When a short circuit pulls a solenoid's plunger down, this part must knock the breaker's moving contact open directly. It also stops the plunger at the top of its stroke.

Zero is the underside of the solenoid's fixed core, up is positive. The core is 5.0 mm long with a 2.1 mm bore through it. Above it, at rest, the plunger's foot is at 8.5 mm, with a bore of 1.71 mm, 4.2 mm deep. The plunger travels 3.5 mm down, and a 1.9 N spring holds it up at rest.

The contact's guide has its top at -4.8 mm when closed. It should be struck after about 2.5 mm of plunger travel and driven on for the rest, against about 4 N. A rocking bar passes 2.8 mm to one side of the axis. The part must not disturb the magnetic pull between plunger and core. Make it for 900,000 a year.

The part runs through the magnet's working gap, so steel would lead flux past it. Glass-filled, flame-retardant PBT doesn't, and it is stiff enough for a load of about 4 N. It is injection moulded, parted along its axis.

A shank of 1.8 mm passes the core's 2.1 mm bore with 0.15 mm all round and presses into the plunger's 1.71 mm bore. It is 12.7 mm long, which takes it to the bottom of that bore when the head touches the core.

A plain shank couldn't be pressed home. It would be 0.09 mm, or 5%, larger than the bore, and this PBT bears about 2%. At some 100 MPa over 23 mm² of bore, with a friction of 0.2, the press would take about 450 N, but a 1.8 mm shank crushes at about 300 N. So the last 4.2 mm is thinned to 1.65 mm, with four crush ribs, 0.3 mm wide, out to 1.8 mm, two on the parting line and two square to it. They meet the bore over about 4.5 mm², so the press takes about 90 N, and the thinned shank bears about 250 N. The last 0.5 mm tapers to 1.3 mm, ribs included, to lead the shank in.

The head is 4 mm across. It can't pass the core's bore, so it holds the plunger at rest against its spring, and it stays 0.8 mm clear of the rocking bar. Its length sets the timing: 2.3 mm leaves 2.5 mm to the guide, and the last 1.0 mm of the stroke pushes the contact open. The striker has to be fitted from below, once the plunger is in place.

The model, in OpenSCAD:

```openscad
// Striker. The underside of the solenoid's core, the brief's zero, is at Z = 40.3 (YOKE_Z) here.

$fn = 96;

DRAFT = 0.55;
CONTACT_GAP = 4;
GUIDE_TOP = 31.5;
YOKE_Z = 40.3;
STROKE = 3.5;
STRIKER_D = 1.8;
STRIKER_TOP = 53;
PLUNGER_FOOT = 48.8;  // the plunger's bore begins here
GRIP_D = 1.65;  // the shank between its crush ribs
RIB_W = 0.3;
LEAD = 0.5;  // length of the tapered tip
LEAD_D = 1.3;
KNOCK = 1;
eps = 0.01;

// A round boss along Z from z0 to z1. It narrows toward z1 by the draft.
module disc(d, z0, z1, draft = 0) {
    h = abs(z1 - z0);
    translate([0, 0, z0])
        mirror([0, 0, z1 < z0 ? 1 : 0])
            cylinder(h = h, r1 = d / 2, r2 = d / 2 - h * tan(draft));
}

union() {
    disc(4, YOKE_Z, GUIDE_TOP + CONTACT_GAP + STROKE - KNOCK, draft = DRAFT);  // meets the contact's guide 1 mm (KNOCK) before the plunger's stroke ends
    intersection() {
        hull() {  // the shank with its tapered tip
            disc(STRIKER_D, YOKE_Z - eps, STRIKER_TOP - LEAD);
            disc(LEAD_D, STRIKER_TOP - LEAD, STRIKER_TOP);
        }
        union() {  // full up to the plunger's foot, then thinned, with four crush ribs
            disc(4, YOKE_Z - 1, PLUNGER_FOOT);
            disc(GRIP_D, PLUNGER_FOOT - 1, STRIKER_TOP + 1);
            for (turn = [0, 90])
                rotate(turn)
                    translate([-2, -RIB_W / 2, PLUNGER_FOOT - 1])
                        cube([4, RIB_W, STRIKER_TOP - PLUNGER_FOOT + 2]);
        }
    }
}
```
